A coloured lamp glows in the front of a toy robot's right shoulder. This part is its window and also holds the lamp.

Datum: shoulder axis; X outward from the robot's middle, Y up, Z forward (mm).

- The shell's window spans X 41.5 to 54.3 and Y −6.65 to 15.65 at Z 19, with slanted sides and rounded corners.
- The shell's skin there bulges to about Z 22 at axis height. The lens should follow it and stand a little proud. Round the window the shell has a frame that stands 1.5 mm above this skin.
- The two shoulder halves leave a gap from Z 9 to 10.3 round a 2.3 mm screw at (46.5, −12.5). Nothing else may hold the lens.
- The lamp is a 3 mm LED on the line X 47.8, Y 5, pushed in from behind; its leads go back to the shoulder's axis.
- It must hide the lamp when off, pass its light when on, and survive falls from a table.

Quantity: 100,000 a year.

Smoked polycarbonate looks dark until the lamp is lit, and it is tough enough for a fall. It is moulded in one piece with everything that holds it. But polycarbonate cracks from sharp inside corners, which about treble the stress there in a fall. So the corner between pane and skirt has a radius of 0.5 mm, and the roots of the ear and the lamp's tube have 0.35 mm.

The pane is 1.5 mm thick, follows the shoulder's curve and stands 1.1 mm proud of the skin, which is 0.4 mm below the frame. Three bars stand 0.5 mm above the pane. Round the pane a 1.3 mm skirt runs back to Z 9 and fills the window with 0.15 mm play, so the lens can't shift sideways.

A flat ear, 1.3 mm thick, reaches down from the skirt into the gap at the screw. It keeps its full width of 5.6 mm up to the skirt; with a rounded end there, it would hang on 3 mm between two sharp notches. The screw that closes the shoulder passes through its 2.6 mm hole and clamps it, so the lens needs no fastener of its own.

Behind the pane a 5.4 mm tube opens at Z 16. Its 3.15 mm bore has a lead-in and takes the LED's dome, which is glued there. Skirt and tube both draw out backward, so the mould needs no side cores.

The model, in build123d:

```python
"""Shoulder lens right: the left one, mirrored. Here X runs to the robot's left, so this lens lies at negative X."""

import math
from bisect import bisect
from functools import cache
from itertools import accumulate
from build123d import *

DRAFT = 1.5
PIN_DRAFT = 0.6
LEAD_IN = 0.3
BORE_DEEP = 12  # of a blind hole, unless told
REACH = 1.3  # how far a hollow runs past its parting
CLEAR_D = 2.6
EAR_T = 1.3  # a lens's fixing ear
SHOULDER = ((38.3, -21, 20.5, 20.5, 19, 2.3), (40.2, -23.3, 22.8, 22.5, 21, 2.3), (47, -23.6, 23.5, 23.5, 21.8, 2.3), (54, -22.5, 22, 22, 20, 2.3),
            (59, -20.3, 18.5, 19, 17, 2.2), (62.5, -14, 14, 13.5, 12, 2.2))
SHOULDER_WINDOW = ((46, -7.4), (50.6, -4), (53.8, 5), (54.2, 11.5), (51, 15.5), (44.6, 15.5), (41.8, 12.5), (41.6, -3))
LENS_BARS = (9.5, 3.8, -1.6)
SHOULDER_LENS_Z = 9
SHOULDER_SCREWS = ((46.5, -12.5, SHOULDER_LENS_Z), (46.5, 18.6, 0))
SHOULDER_LED = (47.8, 5, 16)
LED_BORE = 3.15
PANE_R = 0.5  # radius of the inside corner between pane and skirt
ROOT_R = 0.35  # the same at the roots of the ear and the lamp's tube


def blended(rows, count=240):
    """Many rows on curves that pass through the given ones and never overshoot them."""
    steps = [math.hypot(b[0] - a[0], max(abs(v - u) for u, v in zip(a[1:4], b[1:4]))) for a, b in zip(rows, rows[1:])]
    rates = [[(v - u) / h for u, v in zip(a, b)] for a, b, h in zip(rows, rows[1:], steps)]
    slopes = [rates[0], *([2 * p * q / (p + q) if p * q > 0 else 0 for p, q in zip(a, b)] for a, b in zip(rates, rates[1:])), rates[-1]]
    out = []
    for i in range(count):
        s, k = i * sum(steps) / (count - 1), 0
        while k < len(steps) - 1 and s > steps[k]:
            s, k = s - steps[k], k + 1
        t, h = s / steps[k], steps[k]
        out.append([(1 + 2 * t) * (1 - t) ** 2 * a + t * (1 - t) ** 2 * h * p + t * t * (3 - 2 * t) * b + t * t * (t - 1) * h * q
                    for a, b, p, q in zip(rows[k], rows[k + 1], slopes[k], slopes[k + 1])])
    return out


def between(rows, marks, mark):
    """The row at a mark, on the straight line between its two neighbours."""
    k = min(max(bisect(marks, mark) - 1, 0), len(rows) - 2)
    t = min(max((mark - marks[k]) / (marks[k + 1] - marks[k]), 0), 1)
    return [u + (v - u) * t for u, v in zip(rows[k], rows[k + 1])]


def sunk(rows, depth, opened):
    """The rows of the surface that lies depth under the given one, or over it if depth is negative."""
    marks, pick = [r[0] for r in rows], min if depth > 0 else max
    first = marks[0] + (-1 if "start" in opened else depth)
    last = marks[-1] - (-1 if "end" in opened else depth)
    out = []
    for i in range(160):
        s = first + (last - first) * (1 - math.cos(math.pi * i / 159)) / 2
        near = [(between(rows, marks, s + depth * math.sin(t * math.pi / 40)), depth * math.cos(t * math.pi / 40)) for t in range(-20, 21)
                if depth > 0 or opened or marks[0] - 1e-6 <= s + depth * math.sin(t * math.pi / 40) <= marks[-1] + 1e-6]
        out.append([s, -pick(-r[1] - d for r, d in near), pick(r[2] - d for r, d in near), pick(r[3] - d for r, d in near), between(rows, marks, s)[4]])
    return out


def arch(row, side, base, lean, tilt, along):
    """Half a superellipse that stands on the plane Z = base; it leans in by lean, and its plane by tilt, for draft."""
    s, a0, a1, high, n = row
    middle, half, high = (a0 + a1) / 2, (a1 - a0) / 2, high - base
    lean = min(lean * high, 0.5 * half)
    point = (lambda a, b, z: Vector(a, b, side * z)) if along == "Y" else (lambda a, b, z: Vector(b, a, side * z))
    fine = []
    for k in range(201):
        turn = k * math.pi / 200
        rise = math.sin(turn) ** (2 / n) if 0 < k < 200 else 0
        fine.append((middle + (half - lean * rise) * math.copysign(abs(math.cos(turn)) ** (2 / n), math.cos(turn)), high * rise))
    run = [0, *accumulate(math.dist(p, q) for p, q in zip(fine, fine[1:]))]
    spots = [between(fine, run, run[-1] * k / 12) for k in range(13)]
    ways = [point(-lean, way * high * tilt, way * high).normalized() * (run[-1] / 12) for way in (1, -1)]
    return Edge.make_spline([point(a, s + tilt * (z + base), z + base) for a, z in spots], ways, parameters=list(range(13)), scale=False)


def closed(faces):
    solid = Solid(Shell(faces)).fix()
    return solid if solid.volume > 0 else Solid(-solid.shell())


@cache
def form(rows, side, depth=0, along="Y", opened=(), base=None):
    """One half of a sculpted body, lofted through rows (place, from, to across it, below, above the parting, fullness).
    With a depth: the surface so far under the skin, which reaches past the parting and past the opened ends; a negative depth stands proud."""
    fine = blended([(r[0], r[1], r[2], r[4] if side > 0 else r[3], r[5][side > 0] if isinstance(r[5], tuple) else r[5]) for r in rows])
    fine = sunk(fine, depth, opened) if depth else fine
    base = base if base is not None else -REACH if depth > 0 else 0
    run = [0, *accumulate(math.hypot(b[0] - a[0], max(abs(v - u) for u, v in zip(a[1:4], b[1:4]))) for a, b in zip(fine, fine[1:]))]
    count = min(max(round(run[-1] / 4), 14), 30)
    picked = [between(fine, run, run[-1] * k / (count - 1)) for k in range(count)]
    slope, arches = math.tan(math.radians(DRAFT)), []
    for k, row in enumerate(picked):
        a, b = picked[max(k - 1, 0)], picked[min(k + 1, count - 1)]
        steep = min(math.hypot(1, max(abs(b[1] - a[1]), abs(b[2] - a[2])) / (b[0] - a[0])), 4)
        tilt = slope * (1 - 2 * (row[0] - picked[0][0]) / (picked[-1][0] - picked[0][0]))
        arches.append(arch(row, side, base, slope * steep, tilt, along))
    skin = Shell.make_loft([Wire([a]) for a in arches]).face()
    for k in range(1, 20):  # even spans along the skin
        skin.geom_adaptor().InsertVKnot(k / 20 + 0.003, 1, 1e-9)
    edges = sorted(skin.edges(), key=lambda e: abs((e @ 0.5).Z - side * base))
    chords = [Edge.make_line(e @ 0, e @ 1) for e in edges[2:]]
    return closed([skin, Face(Wire([*edges[:2], *chords])), *(Face(Wire([e, c])) for e, c in zip(edges[2:], chords))])


def outline(points, z, grow, radius):
    """The edges of a polygon at height z, moved outward by grow, with rounded corners."""
    spots = [Vector(x, y, z) for x, y in points]
    if sum(a.cross(b).Z for a, b in zip(spots, spots[1:] + spots[:1])) < 0:
        spots.reverse()
    ways = [(b - a).normalized() for a, b in zip(spots, spots[1:] + spots[:1])]
    out = [Vector(w.Y, -w.X) for w in ways]
    spots = [p + (out[k - 1] + out[k]) * (grow / (1 + out[k - 1].dot(out[k]))) for k, p in enumerate(spots)]
    lengths = [(b - a).length for a, b in zip(spots, spots[1:] + spots[:1])]
    corners = []
    for k, p in enumerate(spots):
        bend = math.radians(ways[k - 1].get_angle(ways[k]))
        cut = min(radius * math.tan(bend / 2), 0.46 * lengths[k - 1], 0.46 * lengths[k])
        corners.append((p - ways[k - 1] * cut, p + (ways[k] - ways[k - 1]).normalized() * (cut * math.tan(bend / 4)), p + ways[k] * cut))
    edges = []
    for a, b in zip(corners, corners[1:] + corners[:1]):
        edges += [Edge.make_three_point_arc(*a)] * 1 if radius else []
        edges.append(Edge.make_line(a[2], b[0]))
    return edges


def prism(points, z0, z1, radius=0, grow=0, draft=DRAFT, level=None):
    """A polygon drawn from z0 to z1, narrowing by the draft; it has its given size at z0, or at level."""
    slope = math.tan(math.radians(draft)) * math.copysign(1, z1 - z0)
    low, high = (outline(points, z, grow - slope * (z - (z0 if level is None else level)), radius) for z in (z0, z1))
    if radius and all(abs(e.radius - radius) < 1e-6 for e in low + high if e.geom_type == GeomType.CIRCLE):  # every corner has room for the full radius
        sharp = prism(points, z0, z1, 0, grow, draft, level)
        return sharp.fillet(radius, sharp.edges().filter_by(lambda e: abs((e % 0.5).Z) > 0.1))
    sides = [Face(Wire.make_polygon([a @ 0, a @ 1, b @ 1, b @ 0])) if a.geom_type == GeomType.LINE else Face.make_surface_from_curves(a, b) for a, b in zip(low, high)]
    return closed([Face(Wire(low)), Face(Wire(high)), *sides])


def box(x0, x1, y0, y1):
    return ((x0, y0), (x1, y0), (x1, y1), (x0, y1))


def post(x, y, d, z0, z1, draft=PIN_DRAFT):
    """A round post or hole, d across at z1 and wider by the draft at z0."""
    at = Plane((x, y, z0), z_dir=(0, 0, z1 - z0))
    wide = d / 2 + abs(z1 - z0) * math.tan(math.radians(draft))
    return Solid.make_cone(wide, d / 2, abs(z1 - z0), at) if draft else Solid.make_cylinder(d / 2, abs(z1 - z0), at)


def turned(profile, at=(0, 0, 0), way="Z", side=0):
    """A profile of (radius, place) turned about an axis through at; with a side, only the half on that side of the parting."""
    axis, across = {"X": ((1, 0, 0), (0, 1, 0)), "Y": ((0, 1, 0), (-1, 0, 0)), "Z": ((0, 0, 1), (1, 0, 0))}[way]
    face = Face(Wire.make_polygon([Vector(at) + Vector(across) * (r * (side or 1)) + Vector(axis) * s for r, s in profile]))
    return Solid.revolve(face, 180 if side else 360, Axis(at, axis))


def joined(*solids):
    return solids[0].fuse(*solids[1:]) if len(solids) > 1 else solids[0]


def inside_corners(part, chosen):
    """The edges at which two faces of a part meet in an inside corner, and whose middle is chosen."""
    sides = {}
    for face in part.faces():
        for edge in face.edges():
            sides.setdefault(edge, []).append(face)
    middles = {edge: edge @ 0.5 for edge, pair in sides.items() if len(pair) == 2}
    near = [(edge, at, *sides[edge]) for edge, at in middles.items() if chosen(at)]
    return [edge for edge, at, a, b in near if a.normal_at(at).cross(b.normal_at(at)).dot(edge % 0.5) < -0.3]


def relief(rows, side, high, *patches, **how):
    """Raised panels: what the patches cover of a body, high above its skin."""
    return list((form(rows, side, -high, **how) & joined(*patches)).solids())


def bore(x, y, d, level, side, deep=BORE_DEEP):
    """A blind hole with a lead-in, d across at its mouth on that level, which narrows toward that side."""
    profile = ((0, -0.5), (d / 2 + LEAD_IN + 0.5, -0.5), (d / 2, LEAD_IN), (d / 2 - deep * math.tan(math.radians(PIN_DRAFT)), deep), (0, deep))
    return turned([(r, side * z) for r, z in profile], (x, y, level))


def lamp_socket(x, y, mouth, top):
    """A tube in which a 3 mm LED is glued by its dome."""
    return post(x, y, 5.4, top, mouth) - bore(x, y, LED_BORE, mouth, 1)


def lens_body(rows, proud, window, radius, foot, lamp, **how):
    """A curved pane on a skirt that stands at foot, with a socket for its lamp."""
    pane = form(rows, 1, -proud, **how) & prism(window, foot, 45, radius, draft=1, level=foot + 10)
    hollow = form(rows, 1, 1.5 - proud, **how) & prism(window, foot - 1, 45, radius / 2, -1.3, 1, foot + 10)
    return pane - (hollow - lamp_socket(*lamp, 46))


def lens_ear(x, y, toward, foot, reach):
    """A flat ear round a screw at (x, y), which runs reach toward a point on the lens."""
    way = (Vector(*toward) - Vector(x, y)).normalized()
    across = Vector(-way.Y, way.X) * 2.8
    corners = [Vector(x, y) + way * s + across * t for s, t in ((-2.8, -1), (reach, -1), (reach, 1), (-2.8, 1))]
    return prism([(p.X, p.Y) for p in corners], foot, foot + EAR_T, 2.55) - post(x, y, CLEAR_D, foot - 1, foot + 3, 0)


@cache
def make_shoulder_lens_left():
    x, y, _ = SHOULDER_SCREWS[0]
    from_lamp = lambda at: math.dist((at.X, at.Y), SHOULDER_LED[:2])
    with BuildPart() as lens:
        add(lens_body(SHOULDER, 1.1, SHOULDER_WINDOW, 3, SHOULDER_LENS_Z, SHOULDER_LED, along="X"))
        fillet(inside_corners(lens.part, lambda at: from_lamp(at) > 3.5), PANE_R)  # all round, between pane and skirt
        fillet(inside_corners(lens.part, lambda at: LED_BORE * 0.7 < from_lamp(at) < 3.5), ROOT_R)  # round the lamp's tube
        add(relief(SHOULDER, 1, 1.6, *(prism(box(43.6, 49.2 + v / 3.5, v - 1.7, v + 1.7), 30, 12, 1.2, draft=-1, level=22) - form(SHOULDER, 1, -0.5, along="X") for v in LENS_BARS), along="X"))
        add(lens_ear(x, y, (x - 0.7, 0), SHOULDER_LENS_Z, 12) - prism(SHOULDER_WINDOW, SHOULDER_LENS_Z - 1, SHOULDER_LENS_Z + 3, 2, -0.65, 0))  # ends within the skirt's wall
        fillet(inside_corners(lens.part, lambda at: at.Z < SHOULDER_LENS_Z + EAR_T + 0.1), ROOT_R)  # at the ear's root
    return lens.part


piece = make_shoulder_lens_left()
plane = Plane.YZ

with BuildPart() as twin:
    add(piece.mirror(plane))

result = twin.part
```
